Main body of a blind drive's gearbox, closed by a lid. Datum in mm: output axis, y toward the motor, z from the lid joint.

- Output bush 9 x 4, z 11.6 to 15.6; 140 N radial.
- Gear pins 2.5 mm at (6.8, 12.69) and (9.6, 24.98), ending at z 16; position within 0.05. Gears fill z 1.1 to 11.9; the second pin's has radius 6.8 at z 7 to 11.
- Worm on x 0, z 9: 2.44 mm tip from y 17.6; 9 x 4 ball bearing from y 30.2, 14 N thrust both ways; behind it a 9 mm ring, which reaches to the motor's face and centres the motor.
- Motor face y 38, M3 holes at x ±8.5.
- Lid screws, M2.5: (±15.4, -1), (±15.4, 33.9).
- Housing deck at z 14.5: 12.3 mm locating hole on the axis, 5.5 mm pockets to z 18.3 over the pins, M2.5 screws at (±15.4, -1), (±15.4, 14.5).
- A spring tongue above (3.5, 33.4), underside z 25.1, must stop after 1.15.
- Room: x ±20 up to z 12.4, ±18.5 from there to the deck, with 0.8 mm round corners under it; below y 0 both widths close in a half round about the output axis; y above -14.3.
- Greased; 60,000 yearly.

Every axis of the gearbox meets in this piece, so it has to be stiff and accurate. Die-cast zinc gives 1.5 mm walls and bosses in one shot. One jig then reams the bush seat, pin holes and worm bores, and taps the screw holes.

The ball bearing enters from the motor's side and rests on a cast lip, which takes thrust one way; the ring behind it passes the other way's to the motor's face. The worm's tip runs in a 2.5 mm bore in a post. Beside the bearing's block the gear on the second pin reaches y 30.3, past the lip, so the block's corner there is left open.

The motor's screws must be driven from inside, along y. Two 7.3 mm notches in the nose let the driver through; the lid has to close them. Their edges lean 3.5 degrees, so that the die can shut along them.

The pin holes are blind, under small caps that stand in the deck's pockets, which keeps the grease in. A 12 mm boss locates the case in the deck, and a slim post stops the spring tongue.

The model, in build123d:

```python
"""Gear case. The lid joint, from which the brief counts z, lies at z 7.5 here."""

from functools import cache
from math import radians, sqrt, tan
from build123d import *

WIDTH = 45
DEPTH = 38
THIN = 1.6
LEAD_IN = 0.35
INSIDE_R = THIN / 2
SHUT_OFF = 3.5  # lean of the edges along which a mould's halves shut on each other
DECK_Z = 23.6
SHELF_Z = 34.2
DETENT_XS = (-10, 5)
DETENT_Y = 36
DETENT_BITE = 0.75
WORM_M, WORM_R, WORM_WHEEL_TEETH = 0.4, 3.2, 32
SPUR_M = 0.6
PINION_TEETH = 12
MIDDLE_TEETH = 30
OUTPUT_TEETH = 36
MOTOR_Y, MOTOR_Z = 38, 16.5
WORM_WHEEL_R = WORM_M * WORM_WHEEL_TEETH / 2
MIDDLE_X, FIRST_X = 6.8, WORM_R + WORM_WHEEL_R
MIDDLE = (MIDDLE_X, sqrt((SPUR_M * (PINION_TEETH + OUTPUT_TEETH) / 2) ** 2 - MIDDLE_X**2))
FIRST = (FIRST_X, MIDDLE[1] + sqrt((SPUR_M * (PINION_TEETH + MIDDLE_TEETH) / 2) ** 2 - (FIRST_X - MIDDLE_X) ** 2))
PIN_D = 2.5
PIN_L = 18
PIN_Z = 5.5
PIN_SEAT = 2.48
PIN_DRILL = PIN_D - 0.2
CLUSTER_ZS = (8.6, 19.4)
BUSH_D = 9
BUSH_L = 4
BUSH_ZS = (3.6, 19.1)
BEARING_D = 9
BEARING_Y = 30.2
WORM_Y = 17.6
TIP_BORE = 2.5
TIP_POST_L = 2.8
CASE_HALF, CASE_NOSE, CASE_END, CASE_WALL, CAST_R = 18.6, 13.6, MOTOR_Y - 0.4, 1.5, 0.4
CASE_Z, CASE_TOP = 7.5, DECK_Z - THIN
CASE_ROOF = CASE_TOP - CASE_WALL
CASE_SCREW_X, BUSH_BOSS_D, MOTOR_PAD_HALF = 15.4, 12, 12.5
CASE_SCREWS = [(s * CASE_SCREW_X, y) for y in (-1, 33.9) for s in (-1, 1)]
DECK_SCREWS = [(s * CASE_SCREW_X, y) for y in (-1, 14.5) for s in (-1, 1)]
MOUNT_BOSS_Z = 13.2
PIN_BOSS_ZS = (CLUSTER_ZS[0] - 0.15, CLUSTER_ZS[1] + 0.2)
PIN_CAP_D, PIN_CAP_Z = 5, 25.5
SEAT_HALF, SEAT_LIP_D, SEAT_LIP_Y = 5.4, 7.8, BEARING_Y - 0.8
SEAT_RELIEF = (3, BEARING_Y + 0.8)  # the corner of the seat is open beside the worm wheel
NOTCH_W, NOTCH_TOP, MOTOR_SCREW_Y, HEAD_PAD_W = 7.3, 19.7, 35.2, 6.6
MOTOR_HOLE_X = 8.5
CUT = Mode.SUBTRACT
APART = Mode.PRIVATE


def raised(sketch, z0, z1, draft=0, mode=Mode.ADD, end_r=0):
    """Extrudes a sketch in XY from z0 up or down to z1; it narrows by the draft on the way, and end_r rounds the edges at z1."""
    base = Plane((0, 0, z0), z_dir=(0, 0, z1 - z0))
    solids = [Solid.extrude(f.moved(Pos(0, 0, z0)), (0, 0, z1 - z0)) for f in sketch.faces()]
    if draft:
        solids = [s.draft([f for f in s.faces() if abs(f.normal_at().Z) < 0.5], base, draft) for s in solids]
    if end_r:
        solids = [s.fillet(end_r, level_edges(s, z1)) for s in solids]
    return add(solids, mode=mode)


def pad(xs, ys, z0, z1, draft=0, r=0, mode=Mode.ADD, end_r=0):
    """A rectangular pad or pocket between two x and two y."""
    with BuildSketch() as plan:
        with Locations((sum(xs) / 2, sum(ys) / 2)):
            size = abs(xs[1] - xs[0]), abs(ys[1] - ys[0])
            RectangleRounded(*size, r) if r else Rectangle(*size)
    return raised(plan.sketch, z0, z1, draft, mode, end_r)


def pegs(points, d, z0, z1, draft=0, mode=Mode.ADD):
    """Round bosses or holes, d across at z0."""
    end = d / 2 - abs(z1 - z0) * tan(radians(draft))
    return turned([(0, z0), (d / 2, z0), (end, z1), (0, z1)], points, mode)


def turned(profile, points=((0, 0),), mode=Mode.ADD):
    """Revolves a profile of (r, z) about an upright axis at each point."""
    with BuildSketch(Plane.XZ) as section:
        Polygon(*profile, align=None)
    solid = Solid.revolve(section.sketch.face(), 360, Axis.Z)
    return add([solid.moved(Pos(*p)) for p in points], mode=mode)


def lead_in(points, d, z, way):
    """Chamfers the mouths, at z, of holes that run up (1) or down (-1) from there."""
    return turned([(0, z), (d / 2 + LEAD_IN, z), (d / 2 - 0.2, z + way * (LEAD_IN + 0.2)), (0, z + way * (LEAD_IN + 0.2))], points, CUT)


def blind_hole(points, d, z0, z1):
    """A reamed pin hole from z0 to z1, with the drill's point beyond it."""
    way, drill = (1 if z1 > z0 else -1), PIN_DRILL / 2
    return turned([(0, z0), (d / 2, z0), (d / 2, z1), (drill, z1), (drill, z1 + way * 0.5), (0, z1 + way * (0.5 + 0.6 * drill))], points, CUT)


def bore(profile, x=0, mode=Mode.SUBTRACT):
    """Cuts a profile of (r, y), revolved about the motor's axis or one beside it."""
    with BuildSketch() as section:
        Polygon(*profile, align=None)
    return add(Solid.revolve(section.sketch.face(), 360, Axis.Y).moved(Pos(x, 0, MOTOR_Z)), mode=mode)


def level_edges(builder, z):
    return builder.edges().filter_by(lambda e: all(abs((e @ t).Z - z) < 0.001 for t in (0, 0.5, 1)))


def about(middle, width):
    return middle - width / 2, middle + width / 2


def case_plan(inset=0, end=CASE_END):
    with BuildSketch() as plan:
        with Locations((0, inset - CASE_NOSE)):
            Rectangle(2 * (CASE_HALF - inset), end + CASE_NOSE - inset, align=(Align.CENTER, Align.MIN))
        fillet(plan.vertices().group_by(Axis.Y)[0], CASE_NOSE - inset)
        fillet(plan.vertices().group_by(Axis.Y)[-1], 2.5)
    return plan.sketch


@cache
def case_skin():
    with BuildPart() as body:
        raised(case_plan(), CASE_Z, CASE_TOP, 1, end_r=INSIDE_R + 0.2)  # clears the round corner under the deck
        flare = (CASE_TOP - CASE_Z) * tan(radians(1))
        with BuildSketch(Plane.XZ.offset(-MOTOR_Y)):
            Polygon(*[(s * (MOTOR_PAD_HALF - f), z) for s in (1, -1) for f, z in [(0, CASE_Z), (flare, CASE_TOP)][::s]], align=None)
        extrude(amount=2)
        pegs([(0, 0)], BUSH_BOSS_D, CASE_TOP, BUSH_ZS[1] + BUSH_L, 1.5)
        pegs([FIRST, MIDDLE], PIN_CAP_D, CASE_TOP, PIN_CAP_Z, 2)
        pegs([(DETENT_XS[1] - 1.5, DETENT_Y - 2.6)], 3, CASE_TOP, SHELF_Z - THIN - DETENT_BITE - 0.4, 2)  # stops the spring tongue before it is overbent
    return body.part


def cored_seat():
    """The ball bearing's seat and its lip, as cast."""
    seat, lip = BEARING_D / 2, SEAT_LIP_D / 2
    return [(0, SEAT_LIP_Y - 0.5), (lip, SEAT_LIP_Y - 0.5), (lip, BEARING_Y), (seat - 0.45, BEARING_Y), (seat - 0.3, MOTOR_Y), (0, MOTOR_Y)]


def screw_notches(less=0, mode=Mode.SUBTRACT):
    """The motor's screws come in on the driver, straight through two notches in the nose."""
    with BuildSketch(mode=APART) as plan:
        with Locations(*[(s * MOTOR_HOLE_X, -6) for s in (-1, 1)]):
            Rectangle(NOTCH_W - 2 * less, WIDTH, align=(Align.CENTER, Align.MAX))
    return raised(plan.sketch, CASE_Z, NOTCH_TOP - less, SHUT_OFF, mode)


machined = True

seat = BEARING_D / 2
with BuildPart() as case:
    add(case_skin())
    raised(case_plan(CASE_WALL, CASE_END - CASE_WALL), CASE_Z, CASE_ROOF, 1.5, CUT)
    pegs(CASE_SCREWS, 5.4, CASE_ROOF, CASE_Z, 1.5)
    pegs(DECK_SCREWS[2:], 5.4, CASE_ROOF, MOUNT_BOSS_Z, 1.5)
    pegs([FIRST, MIDDLE], PIN_CAP_D, CASE_ROOF, PIN_BOSS_ZS[1], 3)
    pegs([(0, 0)], BUSH_BOSS_D, CASE_ROOF, BUSH_ZS[1] + 0.2, 3)
    # Post for the worm's tip, block for its ball bearing, and pad for the heads of the motor's screws
    pad(about(0, 5.8), (WORM_Y, WORM_Y + TIP_POST_L), CASE_ROOF, MOTOR_Z - 2.7, 2.5, 0.8)
    with BuildSketch(mode=APART) as block:
        with Locations((0, SEAT_LIP_Y)):
            Rectangle(2 * SEAT_HALF, CASE_END - 1 - SEAT_LIP_Y, align=(Align.CENTER, Align.MIN))
        with Locations(SEAT_RELIEF):
            RectangleRounded(SEAT_HALF, SEAT_HALF, CAST_R, align=(Align.MIN, Align.MAX), mode=CUT)
    raised(block.sketch, CASE_ROOF, MOTOR_Z - SEAT_HALF, 1)
    fillet(level_edges(case, CASE_ROOF), CAST_R)
    pad(about(0, 2 * MOTOR_HOLE_X + HEAD_PAD_W), (MOTOR_SCREW_Y, CASE_END - 1), CASE_ROOF, MOTOR_Z - 3.2, 0.5)
    screw_notches()
    bore(cored_seat())
    lead_in([FIRST, MIDDLE], PIN_SEAT, PIN_BOSS_ZS[1], 1)
    if machined:
        pegs([(0, 0)], BUSH_D, CASE_Z, DEPTH, mode=CUT)
        lead_in([(0, 0)], BUSH_D, BUSH_ZS[1] + BUSH_L, -1)
        blind_hole([FIRST, MIDDLE], PIN_SEAT, PIN_BOSS_ZS[1], PIN_Z + PIN_L)
        pegs(CASE_SCREWS + DECK_SCREWS[2:], 2.5, CASE_Z, DEPTH, mode=CUT)
        bore([(0, WORM_Y), (TIP_BORE / 2, WORM_Y), (TIP_BORE / 2, BEARING_Y), (seat, BEARING_Y), (seat, MOTOR_Y - LEAD_IN), (seat + LEAD_IN, MOTOR_Y), (0, MOTOR_Y)])
        for s in (-1, 1):
            bore([(0, MOTOR_SCREW_Y), (1.6, MOTOR_SCREW_Y), (1.6, MOTOR_Y), (0, MOTOR_Y)], s * MOTOR_HOLE_X)
    else:
        pegs([(0, 0)], BUSH_D - 0.6, BUSH_ZS[1], BUSH_ZS[1] + BUSH_L, 2, CUT)

result = case.part
```
